- Main structure of a small racing drone with four rotors; 300 a year, used outdoors.
- Datum: centre of the rear face, z forward, y up, angles from x.
- A 5 mm metal cross lies flush in the rear face: hub 53 mm across with 8 mm ears to radius 30.6 on x and y, arms 7.2 narrowing to 5 mm on the 45° lines, 22.2 mm motor pads 106.1 mm out. Each pad pushes forward with 17 N; screw heads stand 1.7 mm ahead of it. The cross must go in one way only: its arm at 45° has a 2.4 mm hole for a peg at radius 31.7.
- M2 screws from behind: radius 28.5 at 0, 90, 180 and 270°, and radius 85 on the arms.
- The tail, 65 mm across, enters the bore with four 5 mm tongues at 112.5, 157.5, 247.5 and 337.5°. It must fit one way only.
- A battery cradle is glued in from z 25 to 155, 59.4 to 61.7 mm across.
- Nose tabs 6 mm wide reach back to z 144, on pins of 1.6 (top) and 1.5 mm at z 147, y ±29.7.
- Cooling air for electronics behind the rear face enters here.
- The receiver's aerial lead, 1.1 mm thick, leaves through the rim of the mouth at -35°.

Tube, fins and pods are one PC-ABS moulding, because at 300 a year moulding, even with four slides, costs no more than filament printing.

The fins are hollow with 1.2 mm skins and open to the rear, so the core forms these hollows together with those of the pods and the rear bore. Beside a pod the fin is still 30 mm deep: 17 × 12.9 / (2 × 1.2 × 30² / 6) = 0.6 MPa. Three ribs in each pod take the thrust from the cross.

The bore is narrowest at z 25, where front and rear tools meet, and opens 0.5° toward the nose and 2.4° toward the rear. Bosses for heat-set inserts stand behind that line, and the cradle rests on two of them.

A rib at 67.5° meets a tongue in each of the three wrong quarter turns of the tail.

At the mouth, a rib on each side of a notch closes the pin's bore. The bores are drilled after moulding, in line. Eight slots of 3.5 × 14 mm let the air in.

The model, in CadQuery:

```python
"""Middle body."""

import math
import cadquery as cq

TUBE_R = 32.5
WALL = 1.6
BORE_R = TUBE_R - WALL
THIN_WALL = 1.2  # fins and the collar's rim
DRAFT = 0.5
RIB_T = 1
TAPER = math.tan(math.radians(DRAFT))
CORNER_R, RIB_ROOT_R = THIN_WALL / 2, WALL / 4  # inside corners of the fins' cells; roots of ribs and bosses
COLLAR_Z, COLLAR_R = 141, 32.2
JOINT_Z, JOINT_GAP = 155, 0.5
WAIST_Z, MOUTH_R = 25, COLLAR_R - THIN_WALL  # the bore is narrowest at its waist
WAIST_R = MOUTH_R - (JOINT_Z - WAIST_Z) * TAPER
NOSE_Z = JOINT_Z + JOINT_GAP
INTAKE_W, INTAKE_L, INTAKE_Z, INTAKE_PITCH = 3.5, 14, 13, 8.5  # four slots a flank
MOTOR_PITCH = 150
MOTOR_R = MOTOR_PITCH / math.sqrt(2)
FIN_ANGLE = 45
FIN_T, FIN_CHORD, FIN_SWEEP = 10, 105, 51
FIN_WEDGE, FIN_EDGE_R, FIN_BLEND_R, ROOT_R = 23, 0.5, 40, 3
FIN_RIBS, FIN_CORE_TAPER, FIN_CORE_EDGE_R, CELL_KNEE = (53, 73), 0.9, 0.7, 4
SLIT_Y, SLIT_L, SLIT_W, SLIT_Z = 58.3, 6.4, 1, 4
POD_R, POD_L, POD_WALL = 12.9, 32, 1.5
POD = ((5, POD_R), (17, 10.6), (POD_L, 0.4))
POD_ROOM_Z, POD_RIB_R = 28, 6
TAIL_SCREW_R = 28.5
BOSS_D = 6
INSERT_D, INSERT_L = 3, 4  # M2 heat-set inserts
KEY_RIB_ANGLE, KEY_RIB_H = 67.5, 2.5  # a rib in the bore meets a tongue unless the tail is the right way round
CARRIER_T, CARRIER_PLAY, CARRIER_CORNER_R = 5, 0.15, 2
CARRIER_HUB_R, EAR_R, EAR_W = 26.5, 30.6, 8
ARM_ROOT_W = 7.2
ARM_TIP_W = 5
ARM_END_R = 95.8
PAD_R = 11.1
PAD_PLAY = 0.35  # the arms' flanks locate the cross; its pads and screw holes leave room for the shell's shrinkage
ARM_SCREW_R, ARM_EYE_D = 85, 6.4  # each arm is screwed to its fin beside the pod; the motor's leads part round the screw
KEY_R, KEY_D, KEY_L = 31.7, 1.6, 2.5  # a peg in one fin's root lets the carrier in one way only
PIN_Y = 29.7
PIN_Z = 147
PIN_HOLE_D = 1.7
HINGE_HOLE_D = 1.6
TAB_W = 6
TAB_ROOT_R = 2.5
TAB_PLAY = 0.4
NOTCH_Z = 142.8
PIN_LUG_X, PIN_LUG_T, PIN_LUG_Y, PIN_LUG_Z = 4.4, 1.8, 27.2, 153  # a rib on each side of a notch closes the pin's bore
AERIAL_ANGLE = -35


def polar(r, angle):
    return r * math.cos(math.radians(angle)), r * math.sin(math.radians(angle))


def ring(part, r=0, start=0, span=360, count=4):
    """Copies of a part around the axis, each turned to face outward."""
    return cq.Workplane().polarArray(r, start, span, count).eachpoint(lambda loc: part.val().moved(loc))


def skin_radius(profile, z, wall=0):
    arc = cq.Edge.makeThreePointArc(*[cq.Vector(r, 0, station) for station, r in profile])
    center = arc.arcCenter()
    return center.x + math.sqrt((arc.radius() - wall) ** 2 - (z - center.z) ** 2)


def ogive(profile, wall=0, ends=None):
    """The body of revolution under an arc; with a wall, the room inside it."""
    first, last = ends or (profile[0][0], profile[-1][0])
    points = [(skin_radius(profile, z, wall), z) for z in (first, (first + last) / 2, last)]
    return (
        cq.Workplane("XZ")
        .moveTo(*points[0])
        .threePointArc(points[1], points[2])
        .lineTo(0, last)
        .lineTo(0, first)
        .close()
        .revolve(360, (0, 0, 0), (0, 1, 0))
    )


def turned(*outline):
    """A round part from its half section, as (radius, height)."""
    return cq.Workplane("XZ").polyline(list(outline)).close().revolve(360, (0, 0, 0), (0, 1, 0))


def rib_roots(room):
    """The edges along which ribs and bosses meet the wall of a round room."""
    wall, *others = sorted(room.faces().vals(), key=lambda f: f.Area(), reverse=True)
    rim = wall.Edges()
    return [e for face in others for e in face.Edges() if any(e.isSame(w) for w in rim) and abs(e.tangentAt(0.5).z) > 0.5]


def fin_cells(edge_z):
    """The cells between a fin's ribs, seen from the side; each meets the swept edge squarely. At the tube that edge lies at edge_z."""
    run, drop = polar(1, FIN_SWEEP)
    sides = [TUBE_R, *(r + side * RIB_T / 2 for r in FIN_RIBS for side in (-1, 1)), ARM_SCREW_R - BOSS_D / 2, ARM_SCREW_R + BOSS_D / 2, MOTOR_R]
    cells = cq.Workplane()
    for inner, outer in zip(sides[::2], sides[1::2]):
        knee_z = edge_z - (inner - TUBE_R) * drop / run - CELL_KNEE
        knee_r, top = inner + knee_z * TAPER, knee_z + CELL_KNEE * run
        cell = (
            cq.Workplane("XZ")
            .polyline([(inner, 0), (outer, 0), (outer - top * TAPER, top), (knee_r + CELL_KNEE * drop, top), (knee_r, knee_z)])
            .close()
            .extrude(FIN_T, both=True)
            .edges("|Y")
            .edges(cq.selectors.NearestToPointSelector((knee_r, 0, knee_z)))
            .fillet(CELL_KNEE / 2)
        )
        cells = cells.union(cell)
    return cells


def fin_solid(wall=0):
    """One fin along X: a wedge behind the swept edge, flat further back; with a wall, the hollow in it."""
    run, drop = polar(1, FIN_SWEEP)
    along, back = cq.Vector(run, 0, -drop), cq.Vector(-drop, 0, -run)
    slope = math.atan2(FIN_T / 2 - FIN_EDGE_R, FIN_WEDGE)
    apex = (wall - FIN_EDGE_R) / math.sin(slope) + FIN_EDGE_R
    half, depth = FIN_T / 2 - wall, FIN_CHORD * run
    narrowing = (depth - FIN_WEDGE) * math.tan(math.radians(FIN_CORE_TAPER)) if wall else 0
    shoulder = apex + (half - narrowing) / math.tan(slope)
    inner = TUBE_R - 8
    section = (
        cq.Sketch()
        .polygon([(apex, 0), (shoulder, narrowing - half), (depth + 8, -half), (depth + 8, half), (shoulder, half - narrowing), (apex, 0)])
        .vertices(">>X[1]")
        .fillet(FIN_BLEND_R)
        .reset()
        .vertices("<X")
        .fillet(FIN_CORE_EDGE_R if wall else FIN_EDGE_R)
        .reset()
    )
    plane = cq.Plane(origin=cq.Vector(TUBE_R, 0, FIN_CHORD) - along * 15, xDir=back, normal=along)
    fin = cq.Workplane(plane).placeSketch(section).extrude(2 * FIN_CHORD)
    if not wall:
        side = (
            cq.Workplane("XZ")
            .polyline([(inner, 0), (MOTOR_R, 0), (MOTOR_R, 2 * FIN_CHORD), (inner + 2 * FIN_CHORD * TAPER, 2 * FIN_CHORD)])
            .close()
            .extrude(FIN_T, both=True)
        )
        return fin.intersect(side)
    return (
        fin.intersect(fin_cells(FIN_CHORD - (apex + FIN_CORE_EDGE_R / math.sin(slope) - FIN_CORE_EDGE_R) / run))
        .faces()
        .filter(lambda f: abs(f.normalAt().x) > 0.99 and f.Center().x < MOTOR_R - POD_R)
        .edges()
        .filter(lambda e: abs(e.tangentAt(0.5).z) > 0.5)
        .fillet(CORNER_R)
    )


def pod_solid():
    base = POD[0][0]
    return ogive(POD).union(turned((0, 0), (POD_R + 2 * base * TAPER, 0), (POD_R, base), (0, base)))


def pod_room():
    """Hollow for the motor screws' heads, between three ribs that take the thrust."""
    growth = 2 * POD_L * TAPER
    rib = (
        cq.Workplane(origin=(0, 0, CARRIER_T))
        .slot2D(POD_R, RIB_T)
        .workplane(offset=POD_L)
        .slot2D(POD_R + growth, RIB_T + growth)
        .loft(ruled=True)
    )
    room = ogive(POD, POD_WALL, (CARRIER_T, POD_ROOM_Z)).cut(ring(rib, POD_RIB_R + POD_R / 2, -90, 180, 3))
    return room.newObject(rib_roots(room)).fillet(RIB_ROOT_R)


def carrier_outline(pad_r=PAD_R):
    """The carrier as a flat plate."""
    arm = (
        cq.Workplane()
        .polyline([(CARRIER_HUB_R - 2, -ARM_ROOT_W / 2), (ARM_END_R, -ARM_TIP_W / 2), (ARM_END_R, ARM_TIP_W / 2), (CARRIER_HUB_R - 2, ARM_ROOT_W / 2)])
        .close()
        .extrude(CARRIER_T)
        .moveTo(MOTOR_R, 0)
        .circle(pad_r)
        .extrude(CARRIER_T)
        .moveTo(ARM_SCREW_R, 0)
        .circle(ARM_EYE_D / 2)
        .extrude(CARRIER_T)
    )

    def is_corner(edge):
        c = edge.Center()
        return math.hypot(c.x, c.y) < MOTOR_R and min(abs(c.x), abs(c.y)) > 1

    return (
        cq.Workplane()
        .rect(2 * TUBE_R, EAR_W)
        .extrude(CARRIER_T)
        .union(cq.Workplane().rect(EAR_W, 2 * TUBE_R).extrude(CARRIER_T))
        .intersect(cq.Workplane().circle(EAR_R).extrude(CARRIER_T))
        .union(cq.Workplane().circle(CARRIER_HUB_R).extrude(CARRIER_T))
        .union(ring(arm, start=FIN_ANGLE))
        .edges("|Z")
        .filter(is_corner)
        .fillet(CARRIER_CORNER_R)
    )


def tab_outline(play, end_z):
    """A nose tab seen from outside, flaring into the rim; with play, its notch."""
    half, rim = TAB_W / 2 + play, NOSE_Z - play * JOINT_GAP / TAB_PLAY
    tip = half - 2 * (rim - end_z) * TAPER
    lean = math.atan(2 * TAPER)
    root_x, root_z = half - 2 * TAB_ROOT_R * TAPER + TAB_ROOT_R / math.cos(lean), rim - TAB_ROOT_R
    lean = math.degrees(lean)
    (x0, z0), (x1, z1), (x2, z2) = [(root_x + x, root_z + z) for x, z in (polar(TAB_ROOT_R, a) for a in (180 - lean, 135 - lean / 2, 90))]
    return (
        cq.Workplane("XZ")
        .moveTo(-tip, end_z)
        .lineTo(tip, end_z)
        .lineTo(x0, z0)
        .threePointArc((x1, z1), (x2, z2))
        .lineTo(-x2, z2)
        .threePointArc((-x1, z1), (-x0, z0))
        .close()
    )


def insert_hole(depth):
    """Seat of an insert, and a tapered pin that cores the boss out behind it."""
    r, seat = INSERT_D / 2, INSERT_L + 1
    return turned((0, 0), (r, 0), (r, seat), (r - 2 * (depth - seat) * TAPER, depth), (0, depth))


def pin_hole(y, d):
    return cq.Workplane("YZ").moveTo(y, PIN_Z).circle(d / 2).extrude(TUBE_R, both=True)


def middle_skin():
    """Tube, collar, fins and pods as one solid."""
    skin = turned((0, 0), (TUBE_R, 0), (TUBE_R, COLLAR_Z), (COLLAR_R, COLLAR_Z), (COLLAR_R, JOINT_Z), (0, JOINT_Z))
    skin = skin.union(ring(fin_solid(), start=FIN_ANGLE))
    roots = [
        e
        for e in skin.edges().vals()
        if abs(math.hypot((p := e.positionAt(0.5)).x, p.y) - TUBE_R) < 0.01 and 1 < p.z < FIN_CHORD + 1 and abs(p.y) > 1
    ]
    return skin.newObject(roots).fillet(ROOT_R).union(ring(pod_solid(), MOTOR_R, FIN_ANGLE))


def rear_room():
    """Bore behind the waist with the bosses of the tail screws, hollow fins and pods, and the carrier's pocket."""
    growth = 2 * WAIST_Z * TAPER
    boss = (
        cq.Workplane(origin=(0, 0, CARRIER_T))
        .slot2D(4 + BOSS_D, BOSS_D)
        .workplane(offset=WAIST_Z)
        .slot2D(4 + BOSS_D + growth, BOSS_D + growth)
        .loft(ruled=True)
    )
    key_rib = (
        cq.Workplane(origin=(BORE_R, 0, 0))
        .rect(2 * KEY_RIB_H, RIB_T)
        .workplane(offset=WAIST_Z)
        .rect(2 * KEY_RIB_H + growth, RIB_T + growth)
        .loft(ruled=True)
        .rotate((0, 0, 0), (0, 0, 1), KEY_RIB_ANGLE)
    )
    room = turned((0, 0), (BORE_R, 0), (WAIST_R, WAIST_Z), (0, WAIST_Z)).cut(ring(boss, TAIL_SCREW_R + 2)).cut(key_rib)
    room = room.newObject(rib_roots(room)).fillet(RIB_ROOT_R)
    pocket = (
        carrier_outline(PAD_R + PAD_PLAY - CARRIER_PLAY)
        .faces("<Z")
        .wires()
        .toPending()
        .offset2D(CARRIER_PLAY + 2 * CARRIER_T * TAPER)
        .extrude(CARRIER_T, combine=False, taper=2 * DRAFT)
    )
    peg = turned((0, 0), (KEY_D / 2 - 0.1, 0), (KEY_D / 2, KEY_L), (0, KEY_L)).translate((*KEY_HOLE, CARRIER_T - KEY_L))
    return (
        room.union(ring(insert_hole(WAIST_Z - CARRIER_T - 2).translate((0, 0, CARRIER_T)), TAIL_SCREW_R))
        .union(ring(fin_solid(THIN_WALL), start=FIN_ANGLE))
        .union(ring(pod_room(), MOTOR_R, FIN_ANGLE))
        .union(ring(insert_hole(16).translate((0, 0, CARRIER_T)), ARM_SCREW_R, FIN_ANGLE))
        .union(pocket)
        .cut(peg)
    )


def front_room():
    """Bore ahead of the waist with the pins' four ribs, and the notches in its mouth."""
    depth = PIN_LUG_Z - WAIST_Z
    growth = 2 * depth * TAPER
    lug = (
        cq.Workplane(origin=(0, 0, PIN_LUG_Z))
        .rect(PIN_LUG_T, TUBE_R - PIN_LUG_Y)
        .workplane(offset=-depth)
        .rect(PIN_LUG_T + growth, TUBE_R - PIN_LUG_Y + growth)
        .loft(ruled=True)
    )
    lugs = cq.Workplane().rarray(2 * PIN_LUG_X, PIN_LUG_Y + TUBE_R, 2, 2).eachpoint(lambda loc: lug.val().moved(loc))
    room = turned((0, WAIST_Z), (WAIST_R, WAIST_Z), (MOUTH_R, JOINT_Z), (0, JOINT_Z)).cut(lugs)
    room = room.newObject(rib_roots(room)).fillet(RIB_ROOT_R)
    notches = tab_outline(TAB_PLAY, NOTCH_Z).extrude(TUBE_R + 1, both=True)
    aerial = (  # for the receiver's aerial
        cq.Workplane("YZ", origin=(BORE_R - 2, 0, JOINT_Z))
        .slot2D(7, 3.5, 90)
        .extrude(4.5)
        .rotate((0, 0, 0), (0, 0, 1), AERIAL_ANGLE)
    )
    return room.union(notches).union(aerial)


def side_openings(angle):
    """Slits beside the pods, as seen from one side; the two flanks have air intakes too."""
    openings = cq.Workplane()
    if angle % 180 == 0:
        openings = (
            cq.Workplane("YZ", origin=(0, 0, INTAKE_Z))
            .rarray(INTAKE_PITCH, 1, 4, 1)
            .slot2D(INTAKE_L, INTAKE_W, 90)
            .extrude(TUBE_R + 1)
            .cut(cq.Workplane().circle(WAIST_R - 0.2).extrude(WAIST_Z))
        )
    slits = (
        cq.Workplane("YZ", origin=(SLIT_Y, 0, SLIT_Z))
        .pushPoints([(-SLIT_Y, 0), (SLIT_Y, 0)])
        .slot2D(SLIT_L, SLIT_W)
        .extrude(FIN_T + 2)
    )
    return openings.union(slits).rotate((0, 0, 0), (0, 0, 1), angle)


def make_middle_body():
    body = middle_skin()
    for angle in range(0, 360, 90):
        body = body.cut(side_openings(angle))
    return (
        body.cut(rear_room())
        .cut(front_room())
        .cut(pin_hole(PIN_Y, PIN_HOLE_D))
        .cut(pin_hole(-PIN_Y, HINGE_HOLE_D))
    )


KEY_HOLE = polar(KEY_R, FIN_ANGLE)

result = make_middle_body()
```
